A drawout breaker shows on its face whether it is connected, in test or disconnected, and this cam on the racking shaft moves the indicator. The shaft is 20 mm in diameter and turns 90° over the whole racking stroke; the indicator is a 2 mm sheet rocker pivoted 148 mm in front of the shaft's axis and 142 mm above it, whose tail has a straight underside 105.5 mm below that pivot and rests on the cam by its own weight, well under 1 N. The tail must lie level when connected and sink by about 6° when disconnected; the cell's shelf is 48 mm below the shaft's axis, a cross member stands 62 mm behind it, and the yearly need is 1000 for dry indoor use.

Only a slow quarter turn under a feather-light follower is asked for, so a round disc set off centre is enough; no special cam curve and no hardening are needed. It is laser cut from 10 mm S235, which welds to the shaft.

The disc's centre lies 12 mm from the shaft's axis and swings from 45° above the rearward level to 45° below it. Placed evenly like this, the quarter turn gives its greatest drop: 2 × 12 × sin 45° = 17 mm, which tilts the tail by 5.9°.

With a diameter of 56 mm the top stands 28 + 8.5 = 36.5 mm over the axis when connected, just where the level tail lies. That size also leaves 5.9 mm of steel at the thin side of the 20.2 mm bore. At its lowest the disc is still 11.5 mm above the shelf.

The 10 mm thickness gives the 2 mm tail 4 mm to wander on each side.

The model, in build123d:

```python
"""Position cam."""

from build123d import *

RACK_SHAFT_D = 20
POSITION_CAM_R, POSITION_CAM_E = 28, 12
WHEEL_T = 10
CUT = Mode.SUBTRACT


def side(x=0):
    """Sketch in (y, z); extrudes to the right."""
    return Plane.YZ.offset(x)


def discs(d, points, mode=Mode.ADD):
    with Locations(*points):
        Circle(d / 2, mode=mode)


def holes(d, points):
    discs(d, points, CUT)


ORIGIN = [(0, 0)]

with BuildPart() as part:
    with BuildSketch(side(-WHEEL_T / 2)):
        discs(2 * POSITION_CAM_R, [(POSITION_CAM_E, 0)])
        holes(RACK_SHAFT_D + 0.2, ORIGIN)
    extrude(amount=WHEEL_T)

result = part.part
```
